- Joins a robot arm's slewing bearing to the two cheeks that hold its shoulder. 100 a year.
- Datum: bearing axis, z = 0 on the bearing's top; x right, y forward.
- Inner ring: 55 bore, 84 outside, eight M5 threads on a 65 circle from 22.5°. Outer ring and housing stand still, flush at z = 0.
- A greased 140 × 3 O-ring must seal against the housing's flat top.
- Left cheek: 16 thick, inner face x = −45, foot at z = 15 and 84 long, M8 threads at y = ±10 and ±30. It brings up to 650 N m about x.
- Right cheek: 12 thick, inner face x = 45, foot at z = 5, 6.6 holes at z = 12, y = 0 and ±28.
- An 8 × 20 stop pin at y = 65.5 reaches down to z = −5, into an arc-shaped groove in the housing's top, 8.4 wide and 5.5 deep, that lets it swing 90° each way.
- A 6 mm lead comes up the axis and leaves rearward. Its rubber grommet keeps the rain out; it fits a 10 hole in a 9 wall and has a 15 flange on top.
- Rain and grit.

Most of this part is round and must run true on the bearing, so I turn it from 6061-T6 and then mill the seats. A 54.94 mm spigot centres it. A 76 mm foot, 0.6 mm high, rests on the inner ring only, so nothing rubs on the outer one. The O-ring stretches round a 142 mm step under the 149 mm rim, where a 2.6 mm gap squeezes its 3 mm cord by 13 %.

A raised land, 90 mm wide, gives both cheeks a face to butt against. Four countersunk M8 from below hold the left one. Tipping about the end of its foot, the farthest screw sees 650,000 × 72 / 9,056 = 5.2 kN, well within an M8. The right cheek needs only three M6 into the side of the land.

The bearing screws sit in counterbores. A 10 mm hole on the axis takes the lead's grommet. It opens into a 20 mm pocket, which leaves the 9 mm wall and has room for the 15 mm flange, and a 12 mm slot runs from there to the rear for the lead.

The part in FreeCAD (millimetres):

```python
"""Turntable."""

import FreeCAD as App
import Part
from FreeCAD import Vector
from math import cos, radians, sin

PITCH = {2: 0.4, 3: 0.5, 4: 0.7, 5: 0.8, 6: 1, 8: 1.25, 10: 1.5}
CLEAR = {2: 2.4, 3: 3.4, 4: 4.5, 5: 5.5, 6: 6.6, 8: 9, 10: 11}
SLIP = 0.06
DOWEL_FIT = 0.02
UP = Vector(0, 0, 1)
LEFT = Vector(-1, 0, 0)


def polar(r, angle):
    return r * cos(radians(angle)), r * sin(radians(angle))


def circle(d, count, start=0):
    return [polar(d / 2, start + 360 * k / count) for k in range(count)]


def grid(xs, ys):
    return [(x, y) for x in xs for y in ys]


def both(*values):
    return [s * v for v in values for s in (-1, 1)]


def on_z(z, points):
    return [Vector(x, y, z) for x, y in points]


def on_x(x, points):
    return [Vector(x, y, z) for y, z in points]


TABLE_TOP = 15
SLEW_INNER = circle(65, 8, 22.5)
LAND_TOP, LEDGE_TOP, TABLE_SCREWS_Z, TORQUE_CHEEK_T = 19, 5, 12, 16  # both cheeks butt against the turntable's land
CHEEK_FEET, LEDGE_SCREWS, LEAD_WAY, LEAD_FLOOR = both(10, 30), (-28, 0, 28), 10, 6
STOP_R = 65.5
TABLE_FOOT, SLEW_SEAL, SLEW_GAP = 0.6, (140, 3), 2.6  # a greased O-ring, stretched round a step under the turntable, runs on the base
LINK_W = 90


def drill(points, way, d, depth):
    return [Part.makeCylinder(d / 2, depth, p, way) for p in points]


def lead_in(points, way, d, size=0.5):
    return [Part.makeCone(d / 2 + size, d / 2, size, p, way) for p in points]


def tap(points, way, m, depth):
    """A blind thread, and the tap drill's run beyond it."""
    return drill(points, way, m, depth) + drill(points, way, m - PITCH[m], depth + 2 * PITCH[m])


def countersink(points, way, m, depth):
    """Seat for an ISO 10642 head, on a clearance hole."""
    d = CLEAR[m]
    return drill(points, way, d, depth) + lead_in(points, way, d, 1.12 * m - d / 2)


def block(x0, x1, y0, y1, z0, z1):
    return Part.makeBox(x1 - x0, y1 - y0, z1 - z0, Vector(x0, y0, z0))


def turned(z, outside, edge=0.5):
    """A round body from z upward: steps of (diameter, up to z), with the outer corners chamfered."""
    ring = []
    low = z
    for d, top in outside:
        ring += [Vector(d / 2, 0, low), Vector(d / 2, 0, top)]
        low = top
    ring += [Vector(0, 0, low), Vector(0, 0, z)]
    points = []
    for a, b, c in zip(ring[-1:] + ring, ring, ring[1:] + ring[:1]):
        convex = (b - a).cross(c - b).y < 0
        if b.x > 0 and convex and min((b - a).Length, (c - b).Length) > 2.4 * edge:
            points += [b + (a - b).normalize() * edge, b + (c - b).normalize() * edge]
        else:
            points.append(b)
    profile = Part.Face(Part.makePolygon(points + points[:1]))
    return profile.revolve(Vector(0, 0, 0), UP, 360)


CHEEK_SCREWS = grid([-(LINK_W + TORQUE_CHEEK_T) / 2], CHEEK_FEET)

body = turned(-3, [(55 - SLIP, 0), (76, TABLE_FOOT), (SLEW_SEAL[0] + 2, SLEW_GAP), (149, TABLE_TOP), (120, LAND_TOP)])

cuts = [
    block(-80, -LINK_W / 2, -80, 80, TABLE_TOP, LAND_TOP),
    block(LINK_W / 2, 80, -80, 80, LEDGE_TOP, LAND_TOP),
]
cuts += drill(on_z(0, SLEW_INNER), UP, CLEAR[5], LAND_TOP)
cuts += drill(on_z(TABLE_SCREWS_Z, SLEW_INNER), UP, 9.5, LAND_TOP)
cuts += drill([Vector(0, STOP_R, 0)], UP, 8 - DOWEL_FIT, TABLE_TOP)
cuts += countersink(on_z(TABLE_FOOT, CHEEK_SCREWS), UP, 8, TABLE_TOP)
cuts += tap(on_x(LINK_W / 2, grid(LEDGE_SCREWS, [TABLE_SCREWS_Z])), LEFT, 6, 15)
cuts += drill([Vector(0, 0, -3)], UP, LEAD_WAY, LAND_TOP)  # the shoulder motor's lead comes up on the axis
cuts += drill([Vector(0, 0, LEAD_FLOOR)], UP, 20, LAND_TOP)
cuts.append(block(-6, 6, -80, 0, LEAD_FLOOR, LAND_TOP))

for tool in cuts:
    body = body.cut(tool)

result = body.removeSplitter()
Part.show(result)
```
